One tine of a telescopic pallet fork slides between two upright walls, 226 mm apart. Design the wall; it serves both sides, turned half round. x is from mid-length, z from the mounting plane, in mm.
- Roller shanks Ø20, plain for 17.5 from the inner face, then M20 × 1.5: x ±112/168, z 197.5; ±386/442, z 197.35; ±706/762/818, z 197.65; ±806, z 114. Up to 11 kN each, 13 inside the wall.
- Nine gear pins Ø25 × 242, 131.95 apart, z 87, M10 ends.
- Bearings 62 × 14: x ±395.8, z −33; covers on four M8, 68 square.
- Stop pin Ø22, head 46 × 4: x −443, z 138; M5 16.5 above.
- M10: feet (top z 20) ±750/820; drive (top z −100) ±333.8/457.8; end blocks ±758, z 55/105.
- M6 guides: ±22 about 0/±283/±510/±625, z 197.5.
- M5 inside: ±100/260/520, z 57; ±170/230/305/365, z 73.
- M5 outside: ±30/610/670, z 186; −605/−545/±30/610/670, z 111.
- M5 deck screws: ±110/300/520/690, z 113.
- M3 reader: ±381.8/409.8, z 25.
- Length 1700; 480 yearly.

The rollers overhang the wall, so they set its thickness. In a 20 mm plate, 19 mm of bore is left under the nut's spot face, and the plain shank bears on 17.5 mm of it. An 11 kN roller then presses the bore's edge with about 266 MPa, ignoring the nut's clamping. With 12 mm of plate, and so 9.5 mm of plain shank, it would be about 710 MPa, above the yield of S355.

The outline is laser-cut. Two lugs, 160 mm wide, reach down to z −100 to hold the bearings and take the drive's bolts. The ends step up to z 20 to stand on the feet. Screw holes are drilled in a jig, but the seats of rollers, pins and bearings are bored in one set-up, because their relative positions set the gear mesh and the 0.15 mm roller offsets.

Pins sit 8 mm deep in the inner face, and M10 screws through 11 mm holes draw them tight. Each roller nut gets a 42 mm spot face, 1 mm deep, so that it bears on flat, bare steel. The stop pin's head is sunk flush.

The part in build123d (millimetres):

```python
"""Side plate. Its inner face lies on z = 0, and y is the height."""

import math
from build123d import *

LENGTH = 1700
LOWER_STROKE = 1200
TRACK_PLAY = 0.3  # of a roller in its groove
STAGGER = TRACK_PLAY / 2  # the rollers that carry a slide when it is out stand against the flank that loads them, so that it doesn't tip by its play
CLEAR = {5: 5.5, 6: 6.6, 8: 9, 10: 11, 12: 13.5}  # clearance holes
PITCH = {3: 0.5, 4: 0.7, 5: 0.8, 6: 1, 8: 1.25, 10: 1.5, 12: 1.75}
TAP_DEPTH = {3: 8, 4: 10, 5: 10, 6: 13, 8: 15, 10: 19}  # blind holes are drilled three pitches deeper


def both(*values):
    """The values on both sides of the middle."""
    return sorted({s * v for v in values for s in (-1, 1)})


def staggered(z, level, low, high):
    """A row of rollers as (x, z): the low ones run on their groove's lower flank, the high ones on its upper."""
    return sorted((x, z + rise) for xs, rise in ((level, 0), (low, -STAGGER), (high, STAGGER)) for x in both(*xs))


MODULE = 4
IDLER_TEETH = 30
RACK_PITCH = math.pi * MODULE
IDLER_R = MODULE * IDLER_TEETH / 2
PIN_STEP = 21 * RACK_PITCH / 2  # large gears stand 21 rack teeth apart, so all are in phase
PIN_X = [k * PIN_STEP for k in range(-4, 5)]
PIN_Z = 87
PIN_D = 25
PIN_SEAT = 8
SHAFT_X, SHAFT_Z = 3 * PIN_STEP, PIN_Z - 2 * IDLER_R
PLATE_T = 20
PLATE_TOP = 225
PLATE_BOTTOM = -10
NOTCH_X, NOTCH_SLOPE = 680, 12
LUG_W, LUG_BOTTOM, LUG_CORNER, LUG_BOLT_X = 160, -100, 6, 62
FOOT_L = 130
FOOT_T = 20
FOOT_BOLT_X = 35
FOOT_X = (LENGTH - FOOT_L) / 2
BASE_ROLLER_Z = 197.5
BASE_STUD = 20
PLATE_ROLLERS = staggered(BASE_ROLLER_Z, level=(112, 168), low=(386, 442), high=(706, 762, 818))
NUT_SEAT_D, NUT_SEAT_DEPTH = 42, 1
END_ROLLER_D = 72
END_ROLLER_X = 806
BASE_GUIDE_X = both(0, 283, 510, 625)
GUIDE_SCREW_X = 22
DECK_SCREW_Z = 113
DECK_SCREW_X = both(110, 300, 520, 690)
END_BLOCK_X = 758
END_BLOCK_SCREW_Z = (55, 105)
BEARING_D = 62
COVER_SCREW = 34
READER_SCREW = (14, 58)
LOWER_BOTTOM = 150
STOP_L = 64
BUFFER = (18, 20, 6, 8)
BUFFER_Z = 12
LOWER_DOG_X = 815
STOP_PIN_D = 22
STOP_PIN_FLAT = 6
STOP_PIN_HEAD = (46, 4)
STOP_PIN_SCREW_R = 16.5
STOP_PIN_X, STOP_PIN_Z = LOWER_DOG_X - STOP_L / 2 - BUFFER[1] - LOWER_STROKE - STOP_PIN_FLAT, LOWER_BOTTOM - BUFFER_Z
BRACKET_SCREW = (30, 19)
BRACKET_Z, END_BRACKET_X = 205, 640
LOW_BRACKET_Z, LOW_BRACKET_X = 130, 575
BRACKETS = [(x, BRACKET_Z) for x in both(0, END_BRACKET_X)] + [(x, LOW_BRACKET_Z) for x in (-LOW_BRACKET_X, 0, END_BRACKET_X)]  # places on a side plate
END_TRIP, SLOW_TRIP = 15, 150  # of the lower slide before its buffers meet either stop: end switches, slow-down switches
LIMIT_SWITCH_X = [LOWER_STROKE - LENGTH / 2 - trip for trip in (END_TRIP, SLOW_TRIP)]  # one of a pair toward each end; it trips when both have lost the slide
LIMIT_SWITCH_Z = 92
CLIP_X, CLIP_SCREW_Z = both(100, 260, 520), 57  # for cable clips and the earth
DOWN = (Align.CENTER, Align.CENTER, Align.MAX)
AGAINST_Y = Rot(90, 0, 0)  # a piece's z along -y
FLIP = Rot(180, 0, 0)


def mirrored(half):
    """A whole outline from its right half."""
    return half + [(-u, v) for u, v in reversed(half)]


def hole(d, depth):
    """A flat-bottomed hole, down from each current location."""
    Cylinder(d / 2, depth, align=DOWN, mode=Mode.SUBTRACT)


def tapped(d, depth=None):
    """A blind tapped hole, down from each current location."""
    depth = depth or TAP_DEPTH[d]
    hole(d, depth)
    hole(d - PITCH[d], depth + 3 * PITCH[d])


def above(z, points):
    return Locations(*[Pos(x, y, z) for x, y in points])


def below(z, points):
    return Locations(*[Pos(x, y, z) * FLIP for x, y in points])


def pairs(centres, offset):
    return [x + s * offset for x in centres for s in (-1, 1)]


def side_plate_outline():
    lug = [(SHAFT_X - LUG_W / 2, PLATE_BOTTOM), (SHAFT_X - LUG_W / 2, LUG_BOTTOM + LUG_CORNER), (SHAFT_X - LUG_W / 2 + LUG_CORNER, LUG_BOTTOM),
           (SHAFT_X + LUG_W / 2 - LUG_CORNER, LUG_BOTTOM), (SHAFT_X + LUG_W / 2, LUG_BOTTOM + LUG_CORNER), (SHAFT_X + LUG_W / 2, PLATE_BOTTOM)]
    return mirrored(lug + [(NOTCH_X, PLATE_BOTTOM), (NOTCH_X + NOTCH_SLOPE, FOOT_T), (LENGTH / 2, FOOT_T), (LENGTH / 2, PLATE_TOP)])


END_ROLLER_Z = LOWER_BOTTOM - END_ROLLER_D / 2
PLATE_END_ROLLERS = [(x, END_ROLLER_Z) for x in both(END_ROLLER_X)]
PLATE_PINS = [(x, PIN_Z) for x in PIN_X]
PLATE_BEARINGS = [(x, SHAFT_Z) for x in both(SHAFT_X)]
COVER_SCREWS = [(x, y) for x in both(COVER_SCREW) for y in both(COVER_SCREW)]
PLATE_COVER_SCREWS = [(x + u, z + v) for x, z in PLATE_BEARINGS for u, v in COVER_SCREWS]
PLATE_GUIDE_SCREWS = [(x, BASE_ROLLER_Z) for x in pairs(BASE_GUIDE_X, GUIDE_SCREW_X)]
PLATE_BLOCK_SCREWS = [(x, z) for x in both(END_BLOCK_X) for z in END_BLOCK_SCREW_Z]
PLATE_DECK_SCREWS = [(x, DECK_SCREW_Z) for x in DECK_SCREW_X]
PLATE_BRACKET_SCREWS = [(x + u, z - BRACKET_SCREW[1]) for x, z in BRACKETS for u in both(BRACKET_SCREW[0])]
PLATE_READER_SCREWS = [(x, SHAFT_Z + READER_SCREW[1]) for x in pairs(both(SHAFT_X), READER_SCREW[0])]
PLATE_STOP_PIN, PLATE_STOP_SCREW = (STOP_PIN_X, STOP_PIN_Z), (STOP_PIN_X, STOP_PIN_Z + STOP_PIN_SCREW_R)
STOP_PIN_SEAT_D = STOP_PIN_HEAD[0] + 0.5
PLATE_CLIP_SCREWS = [(x, CLIP_SCREW_Z) for x in CLIP_X]
PLATE_SWITCH_SCREWS = [(x, LIMIT_SWITCH_Z - BRACKET_SCREW[1]) for x in pairs(both(*LIMIT_SWITCH_X), BRACKET_SCREW[0])]
PLATE_EDGE_SCREWS = [(x, FOOT_T) for x in pairs(both(FOOT_X), FOOT_BOLT_X)] + [(x, LUG_BOTTOM) for x in pairs(both(SHAFT_X), LUG_BOLT_X)]

with BuildPart() as plate:
    with BuildSketch():
        Polygon(*side_plate_outline(), align=None)
    extrude(amount=PLATE_T)
    with above(PLATE_T, PLATE_ROLLERS + PLATE_END_ROLLERS):
        hole(BASE_STUD, PLATE_T)
        hole(NUT_SEAT_D, NUT_SEAT_DEPTH)
    with above(PLATE_T, PLATE_PINS + PLATE_BLOCK_SCREWS):
        hole(CLEAR[10], PLATE_T)
    with above(PLATE_T, PLATE_BEARINGS):
        hole(BEARING_D, PLATE_T)
    with above(PLATE_T, PLATE_COVER_SCREWS):
        hole(8, PLATE_T)
    with above(PLATE_T, PLATE_DECK_SCREWS):
        hole(CLEAR[5], PLATE_T)
    with above(PLATE_T, [PLATE_STOP_PIN]):
        hole(STOP_PIN_D, PLATE_T)
        hole(STOP_PIN_SEAT_D, STOP_PIN_HEAD[1])
    with above(PLATE_T - STOP_PIN_HEAD[1], [PLATE_STOP_SCREW]):
        tapped(5)
    with above(PLATE_T, PLATE_BRACKET_SCREWS):
        tapped(5)
    with below(0, PLATE_PINS):
        hole(PIN_D, PIN_SEAT)
    with below(0, PLATE_GUIDE_SCREWS):
        tapped(6)
    with below(0, PLATE_READER_SCREWS):
        tapped(3)
    with below(0, PLATE_CLIP_SCREWS + PLATE_SWITCH_SCREWS):
        tapped(5)
    with Locations(*[Pos(x, y, PLATE_T / 2) * AGAINST_Y for x, y in PLATE_EDGE_SCREWS]):
        tapped(10)

result = plate.part
```
